In a pool robot this short shaft carries torque from a clutch inside a dry box to the right-hand wheels outside. Positions are x in mm from the robot's centre, along the shaft.

1. Another shaft in line ends at 84.5.
2. A clutch dog, 12 long, slides on this shaft between 86 and 104 and must turn it.
3. A plain bush of 10 mm bore sits at 104.9 to 109.9, with its flange on the outboard side.
4. A ball bearing, 10 mm bore, sits at 134 to 140. It is pushed on from outside.
5. A seal for a 10 mm shaft follows, at 140.3 to 146.3, with pool water beyond.
6. A plastic pinion needs a positive drive, 12 long, ending at 159.5, and an M4 screw into the shaft's end.

Peak torque is 3.3 N m, reversing. The bearing must not scratch the seal's track, nor the shaft's end cut the lip.

Pool water reaches the outer end, so the shaft is 316 stainless: turned, milled and ground.

Both the dog and the pinion need a drive that slides or plugs on, so each end has a 6.5 mm square. The outer one is the weakest section, because it holds the M4 thread. 3.3 N m gives about 65 MPa of shear there, which 316 carries.

The middle is 12 mm thick. Its shoulders locate the ball bearing at 134 and, with 0.3 mm of play, the bush's flange at 110.

Diameters step down toward the outside. The bearing's seat is 10 mm, but the seal's track is ground to 9.9, so the bearing passes over it without touching. A ramp of about 20° then falls to 9 mm, and the seal's lip slides up it unharmed. The corners of the square stay within that 9 mm.

The inner square is 19 mm long, enough for the dog and its 6 mm stroke.

CAD program (FreeCAD, mm):

```python
"""Steering shaft. The short cross shaft, which turns the right wheels; the dog slides on its inner square. Z is the robot's x."""

import FreeCAD as App
import Part
from FreeCAD import Vector

PLAY = 0.3
SHAFT_D = 12
JOURNAL_D = 10
SHAFT_END_X = 159.5
TRACK_D, SQUARE_D, SQUARE, SQUARE_L = 9.9, 9, 6.5, 12  # the bearing passes the seal's track, and the seal's lip the square, without touching
END_THREAD, END_THREAD_L, END_PITCH, END_DRILL_L = 4, 10, 0.7, 13
CLUTCH_X = 85
BULKHEAD_XS, BULKHEAD_T, SHAFT_BUSH = (65, 107), 3.4, (12, 5, 18, 1)  # ISO 3547 flanged bush: outside, length, flange, its thickness
CASE_X = 134
BEARING_W = 6


def turned(points):
    """A profile of (r, z) revolved about Z."""
    outline = [Vector(r, 0, z) for r, z in points]
    face = Part.Face(Part.makePolygon(outline + outline[:1]))
    return face.revolve(Vector(0, 0, 0), Vector(0, 0, 1), 360)


SEAT_END_X, SQUARE_X = CASE_X + BEARING_W, SHAFT_END_X - SQUARE_L
TRACK_END_X = SEAT_END_X + PLAY + BEARING_W
BUSH_FACES = [x + way * (BULKHEAD_T / 2 + 0.15) for x, way in zip(BULKHEAD_XS, (-1, 1))]  # where the two bushes' flanges bear
SHOULDERS = [x + way * (SHAFT_BUSH[3] + PLAY) for x, way in zip(BUSH_FACES, (-1, 1))]
INNER_ENDS = (CLUTCH_X - 0.5, CLUTCH_X + 0.5)
DOG_SQUARE_X = BULKHEAD_XS[1] - BULKHEAD_T / 2 - 0.8


def outer_end():
    """(r, x) from the shoulder outward: the bearing's seat, the seal's track, a ramp of 20 degrees and the round that is milled square."""
    r, seat, end = SHAFT_D / 2, JOURNAL_D / 2, SQUARE_D / 2
    return [(r, CASE_X - 0.3), (r - 0.3, CASE_X), (seat, CASE_X), (seat, SEAT_END_X), (TRACK_D / 2, SEAT_END_X + PLAY), (TRACK_D / 2, TRACK_END_X), (end, SQUARE_X), (end, SHAFT_END_X - 0.5), (end - 0.5, SHAFT_END_X), (0, SHAFT_END_X)]


def flats(z0, z1):
    side = Part.makeBox(2 * SHAFT_D, SHAFT_D - SQUARE / 2, z1 - z0, Vector(-SHAFT_D, SQUARE / 2, z0))
    return [side.rotated(Vector(0, 0, 0), Vector(0, 0, 1), 90 * k) for k in range(4)]


def pinion_seat():
    """What is milled, drilled and tapped at a shaft's outer end."""
    at, inward = Vector(0, 0, SHAFT_END_X), Vector(0, 0, -1)
    return [*flats(SQUARE_X, SHAFT_END_X), Part.makeCylinder(END_THREAD / 2, END_THREAD_L, at, inward), Part.makeCylinder((END_THREAD - END_PITCH) / 2, END_DRILL_L, at, inward)]


r, journal, square, end = SHAFT_D / 2, JOURNAL_D / 2, SQUARE_D / 2, INNER_ENDS[1]
shaft = turned([(0, end), (square - 0.5, end), (square, end + 0.5), (square, DOG_SQUARE_X), (journal, DOG_SQUARE_X + 0.5), (journal, SHOULDERS[1]), (r - 0.3, SHOULDERS[1]), (r, SHOULDERS[1] + 0.3), *outer_end()])
shaft = shaft.cut([*pinion_seat(), *flats(end, DOG_SQUARE_X)])

result = shaft
Part.show(result)
```
